Inside a small drone's cover, one deck carries the flight electronics and also stands under the posts that hold a sphere chute on the roof.

Requirements, from the drone's axis, x forward, mm:
- Stands on four M3 standoffs at (±48.5,±28).
- Flight controller, 38 g, on four rubber mounts with M3 studs at (±22.5,±22.5).
- Four M3 posts to the roof at (6,±31) and (31,±28). A knock on the chute tilts them fore and aft with up to 2 N m, if its lower supports give no help.
- Satellite receiver 25 × 25, taped on at x = -41; radio 18 long and 27 wide, taped on at x = 42.
- Room 114 × 78, centred.
- Dry air to 45 °C; five a year.

The chute, not the electronics, decides the thickness. A tilt of 2 N m is carried by the standoffs, 97 mm apart, with 20.6 N at each end. At x = 6 that bends the deck with 20.6 × 54.5 = 1,120 N mm. The central opening and two screw holes leave 31 mm of width there, so 2 mm sheet sees about 54 MPa. Phenolic laminate takes roughly 100 MPa in bending.

It is routed from flat sheet, with all screw holes at 3.4 mm. The outline is 109 × 72 mm with 8 mm corners: long enough to lie under both taped modules, and with 5.5 mm from the front standoffs' centres to the edge. The 36 mm opening lies inside the square of rubber mounts and saves about 3 g.

The model, in build123d:

```python
"""Avionics deck."""

import math
from build123d import *

M3_CLEAR = 3.4
ARM_ANGLES = [30, 90, 150, 210, 270, 330]
ARM_BOLTS = (56, 82)
PLATE_T = 2
SQUARE = 45  # hole square of the flight controller's rubber mounts
AVIONICS_X, AVIONICS_W = (-55, 54), 72
FOOT_Y = 31
TOE_SCREWS = [(6, FOOT_Y), (31, FOOT_Y - 3)]  # the posts to the roof, on the left side
CUT = Mode.SUBTRACT


def sin(degrees):
    return math.sin(math.radians(degrees))


def cos(degrees):
    return math.cos(math.radians(degrees))


def polar(angle, radius):
    return radius * cos(angle), radius * sin(angle)


def span(u, v, mode=Mode.ADD, radius=0):
    """In the open sketch, the rectangle from u[0] to u[1] and from v[0] to v[1]."""
    with Locations((sum(u) / 2, sum(v) / 2)):
        if radius:
            RectangleRounded(abs(u[1] - u[0]), abs(v[1] - v[0]), radius, mode=mode)
        else:
            Rectangle(abs(u[1] - u[0]), abs(v[1] - v[0]), mode=mode)


def circles(points, d, mode=CUT):
    """In the open sketch, a circle at each point."""
    with Locations(*points):
        Circle(d / 2, mode=mode)


TOWERS = [polar(a, ARM_BOLTS[0]) for a in ARM_ANGLES if a % 90]
SQUARE_HOLES = [(x * SQUARE / 2, y * SQUARE / 2) for x in (-1, 1) for y in (-1, 1)]
CROWN_POSTS = [(x, side * y) for side in (-1, 1) for x, y in TOE_SCREWS]

with BuildPart() as deck:
    with BuildSketch():
        span(AVIONICS_X, (-AVIONICS_W / 2, AVIONICS_W / 2), radius=8)
        circles(TOWERS + SQUARE_HOLES + CROWN_POSTS, M3_CLEAR)
        circles([(0, 0)], 36)
    extrude(amount=PLATE_T)

result = deck.part
```
